- Anchors a control horn to a foam flap from the opposite face, so that the screws don't rely on the foam.
- Datum: centre of the horn's base, which is 10 × 14 mm and 1.5 mm thick.
- The horn has two 2.4 mm holes, 4.2 mm to each side of the centre along its 14 mm length, for tapping screws 2.2 × 6.5 mm driven from the horn's side.
- The foam between is up to 6.4 mm thick and should end up lightly squeezed, not crushed. It has a 4.8 mm hole at each screw.
- The horn takes up to 17 N, at up to 25° to the foam's face, 16 mm above it and 15.5 mm ahead of the base's rear edge. It tips about that edge, 5 mm from the screws.
- The outer side lies in the airstream.
- 80,000 a year.

Screws in bead foam would pull out: 17 × (16 cos 25° + 15.5 sin 25°) / 5 = 72 N tries to lift the horn, 36 N a screw. So this part brings the thread through the foam to the horn.

It is a PA6 moulding, a plate of 10 × 14 × 1.5 mm with two posts of 4.6 mm. The posts are 6 mm long and the horn bears on their ends. However hard the screws are driven, the foam is squeezed by no more than 0.4 mm.

Each post has a 1.7 mm pilot hole right through. The screw has about 5 mm of thread in it, and the wall round the hole is about 1.4 mm. The posts taper by 1° to leave the mould and to find the foam's holes. Plate in one mould half and posts in the other make a simple tool without slides.

The part in CadQuery (millimetres):

```python
"""Backing plate. Origin: centre of the plate's face on the foam, x along its 10 mm; the posts point to -z, and the horn's base bears on their ends at z = -6."""

import cadquery as cq

GRIP = 6
HORN_L = 10
HORN_W = 14
HORN_SCREW_V = 4.2
BACKING_T = 1.5
POST_D = 4.6
POST_PILOT_D = 1.7

screws = [(0, HORN_SCREW_V), (0, -HORN_SCREW_V)]

plate = (
    cq.Workplane("XY")
    .rect(HORN_L, HORN_W)
    .extrude(BACKING_T)
    .edges("|Z")
    .fillet(1.5)
)
posts = (
    cq.Workplane("XY")
    .pushPoints(screws)
    .circle(POST_D / 2)
    .extrude(-GRIP, taper=1)
)
plate = (
    plate.union(posts)
    .faces(">Z")
    .workplane(origin=(0, 0, BACKING_T))
    .pushPoints(screws)
    .hole(POST_PILOT_D)
)

result = plate
```
